- Upper housing of a see-through 4.3 g servo; mounts it and guides its output. Datum: centre of the servo's base, x along, z up, mm.
- Body below: seam z 14.6, 20.0 x 8.3, deck standing 0.3 higher. Holes Ø1.04 x 2.2 at (8.85, -3), (-8.85, 3). Ø1 thread-cutting screws reach z 17.2 at the other corners.
- Mounting plate: face z 15, cut-out 20.5 x 8.8, screw holes 24 apart for Ø1.7 screws.
- Pins Ø0.8: x -2.7, top z 20.2; x 1.4, top z 23.
- Output, x 5.7: wheels Ø6.55, z 16 to 21; journal Ø3.7 above; lug R2.55 to 3.3, 36° wide, to z 21.85, stopped at ±90°.
- Gears end at z 16.85 (x -2.7) and 21.35 (x 1.4); the motor's pinion, Ø2.3 at x -6.15, ends at z 17.7. Wheels at x 1.4: Ø6.6, z 15 to 16; Ø6.2, z 17.4 to 18.65.
- Lever hub Ø5.5 above z 22.9.
- Stall 0.059 N m; bearing load 35 N. Hard landings.
- Yearly: 300,000.

The cover must hold the upper ends of three axes and take the mounting screws. Clear SAN fills its 0.7 mm walls, but it cracks under shock. The ears are therefore 1.0 mm thick, with 0.5 mm blends above and 0.2 mm below; the lower blend still clears the 20.5 mm cut-out.

Only the output and the long pin need full height, so a two-lobed turret rises there to z 22.7 and the roof falls away at the other end. The output runs in a 3.74 mm bore, 1.55 mm long with its lead-in. Under 35 N the 1.35 mm that bears sees about 7 MPa.

Two stops join the bearing's boss to the turret wall, where the lug meets them at 90 degrees each way. The pins end in blind bosses with lead-ins. A curved rib 0.15 mm above the short pin's gear keeps it down, and is open where the 6.2 mm wheel passes. The screws cut into 0.85 mm pilots and reach 2.6 mm into the cover.

The model, in CadQuery:

```python
"""Top cover."""

import math
import cadquery as cq

LENGTH, WIDTH, CORNER = 20.2, 8.5, 1
WALL = 0.7
DRAFT = 0.6
LOWER_SEAM, UPPER_SEAM = 6.5, 14.6
ROOF, TURRET = 20.0, 22.7
CEILING = TURRET - WALL
SLOPE_X, SLOPE, SLOPE_BLEND = -4.2, 16, 6
TURRET_R, LOBE_R, WAIST_BLEND = 4.1, 2.65, 1
EDGE, BREAK = 0.2, 0.1
LEAD_IN, FINE_LEAD_IN = 0.3, 0.15  # on the pin holes and peg tips; on the screw pilots
EAR_Z, EAR_THICK, EAR_WIDTH, EAR_SPAN, EAR_END_R, EAR_CORNER = 15, 1, 7.8, 28, 5, 0.8
EAR_BLEND, EAR_UNDER_BLEND = 0.5, 0.2
EAR_PITCH, EAR_HOLE = 24, 2  # the two-hole mounting of sub-micro servos
BOSS_D, BOSS_HEIGHT = 2, 1.05
RING_X, RING_D, RING_BORE, RING_HEIGHT = -6.3, 2, 1.2, 0.12  # on the slope over the motor
POST_INSET = 1.25
POST_X, POST_Y = LENGTH / 2 - POST_INSET, WIDTH / 2 - POST_INSET
SCREW_POSTS = [(-POST_X, -POST_Y), (POST_X, POST_Y)]
PEG_POSTS = [(POST_X, -POST_Y), (-POST_X, POST_Y)]
POSTS = SCREW_POSTS + PEG_POSTS
POST_R, SLIM_POST_R = 1.2, 0.95  # slim beside the third gear
PEG_D = 1
PEG_LENGTH = 2
CASE_PILOT, CASE_PILOT_TOP = 0.85, 17.8
PIN_A_X = -2.7
PIN_B_X = 1.4
OUTPUT_X = 5.7
SWING = 90  # each way to the stops; pulses of 0.9 to 2.1 ms use 60 of it
PIN_D = 0.8
PIN_A_Z, PIN_A_L, PIN_B_Z, PIN_B_L = 14, 6.2, 13, 10
SNUG = 0.01
JOURNAL_PLAY = 0.04
END_PLAY, HEAD_ROOM, WHEEL_GAP = 0.05, 0.15, 0.15  # under each gear, over each stack, between passing wheels
SEAT_Z = 15
UPPER_SEAT_D, UPPER_SEAT_Z = 2.6, 21.5  # the cover's boss round pin B
WHEEL_1_FACE, WHEEL_2_FACE, WHEEL_3_FACE, WHEEL_4_FACE, OUTPUT_FACE = 0.8, 0.85, 1.2, 1.25, 2.2
GEAR_2_Z = SEAT_Z + END_PLAY
WHEEL_1_Z = GEAR_3_Z = GEAR_2_Z + WHEEL_2_FACE + WHEEL_GAP
GEAR_1_TOP = WHEEL_1_Z + WHEEL_1_FACE
GEAR_4_Z = GEAR_3_Z + WHEEL_3_FACE + WHEEL_GAP
OUTPUT_Z = GEAR_4_Z + WHEEL_4_FACE + WHEEL_GAP
KEEPER_BORE, KEEPER_D, KEEPER_ANGLE = 1.4, 3.2, 240  # over the first gear
JOURNAL_D, BEARING_D, BEARING_Z = 3.7, 4.9, OUTPUT_Z + OUTPUT_FACE + HEAD_ROOM
LUG_ANGLE = 36
STOP_ANGLE = 30


def lean(height, draft=DRAFT):
    return height * math.tan(math.radians(draft))


def level(z, x=0):
    return cq.Workplane("XY", origin=(x, 0, z))


def case_outline(inset=0):
    return cq.Sketch().rect(LENGTH - 2 * inset, WIDTH - 2 * inset).vertices().fillet(CORNER - inset).reset()


def room_outline(inset, motor_end, output_end):
    """The inside of a cover, with a post of that end's radius left standing in each corner."""
    return (
        cq.Sketch()
        .rect(LENGTH - 2 * inset, WIDTH - 2 * inset)
        .push([p for p in POSTS if p[0] < 0])
        .circle(motor_end, mode="s")
        .reset()
        .push([p for p in POSTS if p[0] > 0])
        .circle(output_end, mode="s")
        .reset()
        .clean()
    )


def round_boss(x, radius, bottom, top, edge=0):
    """A drafted round on the case's middle line, with its top edge rounded."""
    cone = cq.Solid.makeCone(radius, radius - lean(top - bottom), top - bottom, cq.Vector(x, 0, bottom))
    boss = cq.Workplane(obj=cone)
    if edge:
        boss = boss.edges(">Z").fillet(edge)
    return boss


def turret(inset, top):
    """Two lobes, over the output and over pin B, blended at their waist."""
    lobes = (
        round_boss(OUTPUT_X, TURRET_R - inset, ROOF - WALL, top)
        .union(round_boss(PIN_B_X, LOBE_R - inset, ROOF - WALL, top))
        .edges()
        .filter(lambda e: e.BoundingBox().zlen > 1 and abs(e.Center().y) > 1)
        .fillet(WAIST_BLEND + inset)
    )
    if not inset:
        lobes = lobes.edges(">Z").fillet(EDGE)
    return lobes


def roof_profile(inset=0):
    """The side view under the roof: level round the turret, falling toward the motor end."""
    crease = SLOPE_X + lean(inset, SLOPE / 2)
    points = [
        (-LENGTH, 0),
        (LENGTH, 0),
        (LENGTH, ROOF - inset),
        (crease, ROOF - inset),
        (-LENGTH, ROOF - inset - lean(LENGTH + crease, SLOPE)),
    ]
    return (
        cq.Sketch()
        .polygon(points + points[:1])
        .vertices(cq.selectors.NearestToPointSelector((crease, ROOF, 0)))
        .fillet(SLOPE_BLEND - inset)
        .reset()
    )


def sector(x, z, height, inner, outer, start, angle):
    """Part of a ring round (x, 0), standing on z."""

    def at(radius, share):
        a = math.radians(start + share * angle)
        return radius * math.cos(a), radius * math.sin(a)

    return (
        level(z, x)
        .moveTo(*at(inner, 0))
        .threePointArc(at(inner, 0.5), at(inner, 1))
        .lineTo(*at(outer, 1))
        .threePointArc(at(outer, 0.5), at(outer, 0))
        .close()
        .extrude(height)
    )


def rims(part, diameter, z):
    """The round edges of that diameter at that height."""
    return part.edges("%CIRCLE").filter(
        lambda e: e.IsClosed() and abs(2 * e.radius() - diameter) < 0.005 and abs(e.Center().z - z) < 0.005
    )


inset = lean(UPPER_SEAM - LOWER_SEAM)
room = (
    level(UPPER_SEAM)
    .placeSketch(room_outline(inset + WALL, POST_R, SLIM_POST_R))
    .extrude(ROOF - UPPER_SEAM, taper=DRAFT)
    .intersect(cq.Workplane("XZ").placeSketch(roof_profile(WALL)).extrude(WIDTH, both=True))
    .union(turret(WALL, CEILING))
)

# The ears' side view swells into the end walls.
swell_bottom = EAR_Z - EAR_UNDER_BLEND - BREAK
swell_height = EAR_THICK + EAR_BLEND + EAR_UNDER_BLEND + 2 * BREAK
side = (
    cq.Sketch()
    .push([(0, EAR_Z + EAR_THICK / 2)])
    .rect(2 * EAR_SPAN, EAR_THICK)
    .reset()
    .push([(0, swell_bottom + swell_height / 2)])
    .rect(LENGTH - 2 * lean(EAR_Z + EAR_THICK + EAR_BLEND + EDGE - LOWER_SEAM), swell_height)
    .reset()
    .clean()
)
for z, radius in ((EAR_Z, EAR_UNDER_BLEND), (EAR_Z + EAR_THICK, EAR_BLEND)):
    corners = cq.selectors.BoxSelector((-LENGTH / 2, z - 0.005, -1), (LENGTH / 2, z + 0.005, 1))
    side = side.vertices(corners).fillet(radius).reset()
plan = (
    cq.Sketch()
    .slot(EAR_SPAN - 2 * EAR_END_R, 2 * EAR_END_R)
    .rect(2 * EAR_SPAN, EAR_WIDTH, mode="i")
    .clean()
    .vertices(">Y or <Y")
    .fillet(EAR_CORNER)
    .reset()
    .push([(-EAR_PITCH / 2, 0), (EAR_PITCH / 2, 0)])
    .circle(EAR_HOLE / 2, mode="s")
    .reset()
)
ears = (
    cq.Workplane("XZ")
    .placeSketch(side)
    .extrude(EAR_WIDTH / 2, both=True)
    .intersect(level(UPPER_SEAM).placeSketch(plan).extrude(ROOF - UPPER_SEAM))
)

cover = (
    level(UPPER_SEAM)
    .placeSketch(case_outline(inset))
    .extrude(TURRET - UPPER_SEAM, taper=DRAFT)
    .intersect(cq.Workplane("XZ").placeSketch(roof_profile()).extrude(WIDTH, both=True))
    .edges()
    .filter(lambda e: e.BoundingBox().zmin > EAR_Z)
    .fillet(EDGE)
    .union(turret(0, TURRET))
)
for x, z in ((PIN_B_X, TURRET), (PIN_A_X, ROOF)):
    cover = cover.union(round_boss(x, BOSS_D / 2, z - EDGE, z + BOSS_HEIGHT, EDGE))

on_slope = cq.Location((RING_X, 0, ROOF - lean(SLOPE_X - RING_X, SLOPE)), (0, -SLOPE, 0))
ring = cq.Solid.makeCone(
    RING_D / 2 + RING_HEIGHT, RING_D / 2 - RING_HEIGHT, 2 * RING_HEIGHT, cq.Vector(0, 0, -RING_HEIGHT)
)
ring_bore = cq.Solid.makeCone(RING_BORE / 2 - RING_HEIGHT, RING_BORE / 2, RING_HEIGHT)
cover = cover.union(cq.Workplane(obj=ring.moved(on_slope))).cut(cq.Workplane(obj=ring_bore.moved(on_slope)))

cover = cover.union(ears).cut(room)

# The output's bearing is a boss under the ceiling; two stops join it to the wall, in the way of the lug
cover = cover.union(level(BEARING_Z, OUTPUT_X).circle(BEARING_D / 2).extrude(CEILING - BEARING_Z))
for start in (SWING + LUG_ANGLE / 2, -SWING - LUG_ANGLE / 2 - STOP_ANGLE):
    cover = cover.union(
        sector(OUTPUT_X, BEARING_Z, CEILING - BEARING_Z, JOURNAL_D / 2, TURRET_R - WALL / 2, start, STOP_ANGLE)
    )
cover = cover.cut(level(BEARING_Z, OUTPUT_X).circle((JOURNAL_D + JOURNAL_PLAY) / 2).extrude(TURRET - BEARING_Z))

# A curved rib keeps the first gear down; it stands clear of the pin and is open toward the fourth wheel
keeper = sector(
    PIN_A_X,
    GEAR_1_TOP + HEAD_ROOM,
    ROOF - WALL - GEAR_1_TOP,
    KEEPER_BORE / 2,
    KEEPER_D / 2,
    180 - KEEPER_ANGLE / 2,
    KEEPER_ANGLE,
)
cover = cover.union(keeper)
cover = cover.union(level(UPPER_SEAT_Z, PIN_B_X).circle(UPPER_SEAT_D / 2).extrude(CEILING - UPPER_SEAT_Z))
for x, mouth, top in ((PIN_A_X, ROOF - WALL, PIN_A_Z + PIN_A_L), (PIN_B_X, UPPER_SEAT_Z, PIN_B_Z + PIN_B_L)):
    pin_r = (PIN_D + SNUG) / 2
    lead_in = cq.Solid.makeCone(pin_r + EDGE, pin_r, LEAD_IN, cq.Vector(x, 0, mouth))
    cover = cover.cut(level(mouth, x).circle(pin_r).extrude(top + HEAD_ROOM - mouth)).cut(cq.Workplane(obj=lead_in))

cover = cover.cut(
    level(UPPER_SEAM).pushPoints(SCREW_POSTS).circle(CASE_PILOT / 2).extrude(CASE_PILOT_TOP - UPPER_SEAM)
)
cover = cover.union(level(UPPER_SEAM).pushPoints(PEG_POSTS).circle(PEG_D / 2).extrude(-PEG_LENGTH))
cover = rims(cover, PEG_D, UPPER_SEAM - PEG_LENGTH).chamfer(LEAD_IN)
cover = rims(cover, JOURNAL_D + JOURNAL_PLAY, BEARING_Z).chamfer(EDGE)
cover = rims(cover, CASE_PILOT, UPPER_SEAM).chamfer(FINE_LEAD_IN)

result = cover
```
